At the lower end of a spraying robot's upper arm, the screws that hold the arm to its shoulder drive are reached through a round well. Something has to close the well once they are tight.

- Well: 128 mm across. The nearest screw head lies 24 mm below its mouth.
- Face round the well: flat, machined, about 186 mm across, with six M4 threads on a 148 mm circle.
- Load: its own weight, and a hand that leans on it during cleaning.
- Overspray and wiping on the outside; no paint may get in.
- It is opened only for repairs.
- The arm is painted, and this part shows.
- 300 a year.

A flat face, a round hole and almost no load ask for a plain disc. I cut it by laser from 2 mm 5052 sheet. A casting or a turned lid would add nothing here.

The disc is 162 mm across, so it overlaps the well by 17 mm all round. That is a wide enough land for a film of flange sealant, which saves a gasket on a joint that is seldom opened. The lid also stays well inside the 186 mm face.

The six holes are 4.5 mm, for M4 button-head screws, whose low round heads are easy to wipe. Nearly 5 mm of sheet remains outside each hole. The flat disc leaves the whole 24 mm above the screw heads free.

The edges are deburred in the vibrator, so that paint holds on them, and the lid is painted like the arm.

The part in CadQuery (millimetres):

```python
"""Root lid."""

import cadquery as cq

CLEARANCE = {3: 3.4, 4: 4.5, 5: 5.5, 6: 6.6, 8: 9, 10: 11, 16: 18}

LID_T = 2
ROOT_WELL = 128
BOLT_SIZE = 4
BOLT_PCD = ROOT_WELL + 20

result = (
    cq.Workplane("XY")
    .circle(round(BOLT_PCD / 2 + 1.8 * BOLT_SIZE))
    .polarArray(BOLT_PCD / 2, 0, 360, 6)
    .circle(CLEARANCE[BOLT_SIZE] / 2)
    .extrude(LID_T)
)
```
